Design the first gear of a toy's wheel drive. It sits on a small brushed motor that runs at 9,000 rpm and stalls at 3 mN m.

All distances are from the motor's front face, outward along the shaft.
- The motor's nose is 6.15 mm wide and ends at 1.7 mm.
- The shaft is 2.0 mm thick, knurled, and ends at 9.4 mm.
- The mating gear has 30 teeth of module 0.5 and 20°, shifted inward by 0.35 module. Its teeth lie between 2.8 and 4.8 mm, and its centre is 9.75 mm from the shaft.
- The next gear along starts at 5.8 mm.

The stage reduces 10:3. The gears are greased once, for life, and should be quiet. We fit two to a toy, 400,000 a year.

Acetal runs quietly on little grease, and moulding gives finished teeth and bore in one shot at 400,000 a year.

The ratio and the centre distance fix nine teeth. So few would be deeply undercut at the root, so the profile is shifted outward by 0.35 module, which matches the mating gear. The root radius becomes 2.25 − 0.45 = 1.80 mm and leaves 0.81 mm of wall round the bore.

The pinion is 3.6 mm long. Placed from 2.0 to 5.6 mm, it clears the motor's nose by 0.3 mm and overlaps the 2 mm mating face by 0.8 mm at each end, so small errors in pressing don't lose tooth contact.

The bore is 1.98 mm, only 0.02 tight, because the shaft's knurl carries the torque and a tighter fit would strain the thin wall. At stall the teeth carry 3/2.25 = 1.3 N.

The part in FreeCAD (millimetres):

```python
"""Motor pinion, outward along Z; Z = 0 is its inner end, 2.0 from the motor's front face."""

import math
import FreeCAD as App
import Part
from FreeCAD import Vector

LEAD_IN = 0.3
MODULE = 0.5
SHIFT = 0.35
BACKLASH = 0.08
KNURL_GRIP = 0.02  # acetal hubs are only so tight, as the knurls carry the torque
MOTOR_TEETH = 9  # 10:3 with the mating gear's 30
MOTOR_SHAFT = (2.0, 9.4)
GEAR_FACE = 2.0


def tan(degrees):
    return math.tan(math.radians(degrees))


def polar(r, degrees):
    return Vector(r * math.cos(math.radians(degrees)), r * math.sin(math.radians(degrees)), 0)


def turned(points):
    """A round feature from (radius, distance) points, about the Z axis."""
    outline = [Vector(r, 0, h) for r, h in points]
    section = Part.Face(Part.makePolygon(outline + outline[:1]))
    return section.revolve(Vector(0, 0, 0), Vector(0, 0, 1), 360)


def tip_radius(teeth):
    return MODULE * (teeth / 2 + 1 + (SHIFT if teeth < 17 else -SHIFT))


def spur(teeth):
    """Involute teeth of 20 degrees; pinions are shifted out and wheels in."""
    shift, pitch = SHIFT if teeth < 17 else -SHIFT, MODULE * teeth / 2
    base, tip, root = pitch * math.cos(math.radians(20)), tip_radius(teeth), pitch + MODULE * (shift - 1.25)
    thick = MODULE * (math.pi / 2 + 2 * shift * tan(20)) - BACKLASH * (0.25 if teeth < 17 else 0.75)

    def involute(r):
        a = math.acos(min(base / r, 1))
        return math.tan(a) - a

    def half(r):
        return math.degrees(thick / 2 / pitch + involute(pitch) - involute(r))

    start, edges = max(base, root), []
    middle = start + (tip - start) * 0.4
    for k in range(teeth):
        angle = 360 * k / teeth
        rising = [polar(r, angle - half(r)) for r in (start, middle, tip)]
        falling = [polar(r, angle + half(r)) for r in (tip, middle, start)]
        edges.append(Part.Arc(*rising).toShape())
        edges.append(Part.LineSegment(rising[-1], falling[0]).toShape())
        edges.append(Part.Arc(*falling).toShape())
        edges.append(Part.Arc(falling[-1], polar(root, 360 * (k + 0.5) / teeth),
                              polar(start, 360 * (k + 1) / teeth - half(start))).toShape())
    return Part.Face(Part.Wire(edges))


def bore(d, z0, z1):
    """A through hole with a lead-in at each end."""
    r, lead = d / 2, min(LEAD_IN, d / 10)
    return turned([(0, z0), (r + lead, z0), (r, z0 + lead), (r, z1 - lead), (r + lead, z1), (0, z1)])


pinion = spur(MOTOR_TEETH).extrude(Vector(0, 0, GEAR_FACE + 1.6))
pinion = pinion.cut(bore(MOTOR_SHAFT[0] - KNURL_GRIP, 0, GEAR_FACE + 1.6))

result = pinion
Part.show(result)
```
